- Front half of a hand stapler's head. It guides a sliding frame and carries the knob that sets the frame's height.
- Datum: centreline, sole, and the joint with the rear housing; depths run forward.
- Rear housing: joint outline 104.5 mm wide, 120.5 mm high. Holes for 3.9 mm screws at ±30.5/101, ±43.3/63.5 and ±46.8/5.3 (across/height); the screws reach 10 mm past the joint.
- Frame: 36 mm wide, front face at depth 27, slides 3 mm vertically. Its 47 mm wide flange, rear face at depth 13.9, is to be held from behind at height 88. The frame stands out through the head's top. A keeper 17 mm wide slides on its front face, between heights 60 and 117 and up to depth 29.7.
- Knob: 36 mm across, axis at height 50, flange 1.5 mm thick with a 3 mm wide tooth. Five stations over half a turn; pushed in 2 mm to turn.
- A screwdriver must reach the frame at height 20 to 23.
- Hook arms sweep 43 mm about a pivot at height 19 to 24, up to depth 13.6, and leave through the sole.
- 400 N goes from frame through knob to sole. Dry, dusty warehouse. 4,000 a year.

The housing has to be a slide, a bearing and a cover at once, so I mould it in PA6-GF30, with everything drawn front to back and no side core.

Ribs at four heights guide the frame's sides with about 0.45 mm of play on each side, and ribs at two heights stand 0.15 mm off its front. Two posts end at depth 13.75, so washers screwed to them overlap the frame's flange and hold it without clamping.

A collar stands 7.5 mm out of the front face and makes the knob's bore 10 mm long. The mean pressure is then only 400 / (36 x 10) = 1.1 MPa. But the frame loads the knob's pin about 13 mm behind the bore's middle, which tilts the knob: at the bore's rear edge the pressure comes to roughly 1.1 x (1 + 6 x 13 / 10) = 10 MPa, which PA6-GF30 still bears easily. Five notches 3.2 mm wide, behind the face at 45 degree steps, take the tooth. Grooves on the collar and bars on the face show the setting.

The six screw bosses have tapered 3.25 mm holes, at least 10.7 mm deep. A slot in the face lets the screwdriver in at every frame height. The sole is open for the hooks.

The model, in CadQuery:

```python
"""Front housing."""

from math import radians, tan
import cadquery as cq

WALL, DRAFT = 2.5, 0.7
FACE_Y = 35.5
HEAD_TOP = 120.5
NECK_X = 20.5
HOUSING_SCREWS = [(side * x, z) for x, z in ((30.5, 101), (43.3, 63.5), (46.8, 5.3)) for side in (-1, 1)]
WASHER_X, WASHER_Z, GUIDE_PLAY = 28.7, 88, 0.15
WASHER_SPOTS = [(-WASHER_X, WASHER_Z), (WASHER_X, WASHER_Z)]
HOOK_T = 4
SPACER_T = 4
HOLDER_T = 8.6
HOOK_Y = -1
HOLDER_Y = HOOK_Y + HOOK_T / 2 + SPACER_T + HOLDER_T / 2
FRAME_Y = HOLDER_Y + HOLDER_T / 2 + 0.3
SELECTOR_Z = 20
KEEPER_X = 8.5
FRAME_X = 18
FRAME_FRONT = 27
WEB = 3.5
KNOB_Z = 50
KNOB_D = 36
CAM = 1.5
PUSH = 2
KNOB_FLANGE = 1.5
KNOB_Y = FACE_Y - WALL - KNOB_FLANGE


def aft(y):
    """Sketch plane (x, z) that looks to the rear."""
    return cq.Workplane("XZ", origin=(0, y, 0))


def fore(y):
    """Sketch plane (-x, z) that looks to the front."""
    return cq.Workplane(cq.Plane((0, y, 0), (-1, 0, 0), (0, 1, 0)))


def rect(u0, u1, v0, v1, r=0):
    sketch = cq.Sketch().push([((u0 + u1) / 2, (v0 + v1) / 2)]).rect(abs(u1 - u0), abs(v1 - v0)).reset()
    return sketch.vertices().fillet(r).reset() if r else sketch


def pad(plane, sketch, depth, taper=0):
    return plane.placeSketch(sketch).extrude(depth, taper=taper)


def peg(plane, spots, d0, d1, length):
    """Round bosses or holes with draft."""
    cone = cq.Solid.makeCone(d0 / 2, d1 / 2, length)
    return plane.pushPoints(spots).eachpoint(lambda loc: cone.moved(loc), True)


def head_outline(y, side, top):
    """The head's outline at depth y, seen from the front, drawn in at the sides and the top."""
    foot_x, belly_x = 50.3 - side, 51.9 - side
    corner_x, corner_z = 45 - side, 104.5 - top * 0.6
    brow_x, brow_z = 34.5 - side * 0.6, 114 - top * 0.9
    top_x, top_z = 22 - side * 0.3, HEAD_TOP - top
    wire = (
        aft(y)
        .moveTo(foot_x, -6)
        .threePointArc((belly_x, 48), (corner_x, corner_z))
        .threePointArc((brow_x, brow_z), (top_x, top_z))
        .lineTo(-top_x, top_z)
        .threePointArc((-brow_x, brow_z), (-corner_x, corner_z))
        .threePointArc((-belly_x, 48), (-foot_x, -6))
        .close()
        .val()
    )
    face = cq.Face.makeFromWires(wire)
    corners = [v for v in face.Vertices() if abs(v.Center().z - corner_z) < 0.01]
    return face.fillet2D(4, corners).outerWire()


def head(*sections):
    return cq.Workplane(obj=cq.Solid.makeLoft([head_outline(*s) for s in sections], True))


def trim_sole(part):
    """The sole rises from the parting by the draft."""
    rise = tan(radians(0.6))
    below = (
        cq.Workplane("YZ")
        .polyline([(-10, -10 * rise), (-10, -20), (60, -20), (60, 60 * rise)])
        .close()
        .extrude(70, both=True)
    )
    return part.cut(below)


def front_outside():
    part = head((0, 0, 0), (6, 0.3, 0.3), (31, 12.5, 5), (34.3, 15, 6.5), (FACE_Y, 18, 9))
    part = part.union(peg(fore(1), HOUSING_SCREWS[4:], 7.6, 7.1, 11.6))
    part = part.union(peg(fore(FACE_Y - 1), [(0, KNOB_Z)], KNOB_D + 8, KNOB_D + 5.5, 8.5))
    part = part.cut(fore(FACE_Y + 7).center(0, KNOB_Z).polarArray(20, 0, 180, 5).rect(6, 1.2).extrude(1))
    # Two bars mark the deep end of the scale, one the shallow end
    for x, up in ((-27.5, 1.6), (-27.5, -1.6), (27.5, 0)):
        part = part.union(pad(fore(FACE_Y).center(x, KNOB_Z + up), rect(-3, 3, -0.8, 0.8, 0.6), 0.5, 5))
    return trim_sole(part)


def front_inside():
    part = head((-1, WALL, WALL), (5.4, WALL + 0.3, WALL + 0.3), (30, 14.8, 7.4), (FACE_Y - WALL, 18, 9.5))
    part = part.cut(peg(aft(FACE_Y), HOUSING_SCREWS, 8.4, 7.4, FACE_Y))
    for x, z in HOUSING_SCREWS[:4]:
        part = part.cut(pad(aft(FACE_Y), rect(x, x * 1.6, z - 1.2, z + 1.2), FACE_Y - 1, DRAFT))
    part = part.cut(peg(aft(FACE_Y), WASHER_SPOTS, 10, 9.5, FACE_Y - FRAME_Y + GUIDE_PLAY))
    # Ribs that guide the frame
    for z in (9, 28, 70, WASHER_Z):
        for side in (-1, 1):
            rib = rect(side * (FRAME_X + GUIDE_PLAY), side * 55, z - 1.2, z + 1.2)
            part = part.cut(pad(aft(FACE_Y), rib, FACE_Y - FRAME_Y - WEB - 1, DRAFT))
    for x0, x1, z in ((-20, 20, 9), (-20, -KEEPER_X - 1.5, WASHER_Z), (KEEPER_X + 1.5, 20, WASHER_Z)):
        part = part.cut(pad(aft(FACE_Y), rect(x0, x1, z - 1.4, z + 1.4), FACE_Y - FRAME_FRONT - GUIDE_PLAY, DRAFT))
    # Stops and five notches for the knob's tooth
    for side in (-1, 1):
        stop = rect(side * 21, side * 24, KNOB_Z - 4, KNOB_Z - 1.55)
        part = part.cut(pad(aft(FACE_Y), stop, FACE_Y - KNOB_Y + PUSH, DRAFT))
    part = part.union(
        fore(FACE_Y - WALL - 0.1).center(0, KNOB_Z).polarArray(20.15, 0, 180, 5).rect(6.3, 3.2).extrude(1.6)
    )
    part = part.union(peg(fore(KNOB_Y), [(0, KNOB_Z)], KNOB_D + 0.25, KNOB_D - 0.05, 14))
    part = part.union(pad(fore(KNOB_Y), rect(-5.5, 5.5, SELECTOR_Z - 5.5, SELECTOR_Z + 2 * CAM + 4.7, 5), 6, 1))
    part = part.union(pad(fore(-1), rect(-NECK_X - 0.2, NECK_X + 0.2, 104, 130, 3), FACE_Y + 2, DRAFT))
    for k, depth in enumerate((29, 14, 11.7)):
        part = part.union(peg(fore(-1), HOUSING_SCREWS[2 * k:2 * k + 2], 3.25, 3.25 - depth / 55, depth))
    return part.union(peg(fore(FRAME_Y - 1), WASHER_SPOTS, 4, 3.6, 19))


result = front_outside().cut(front_inside())
```
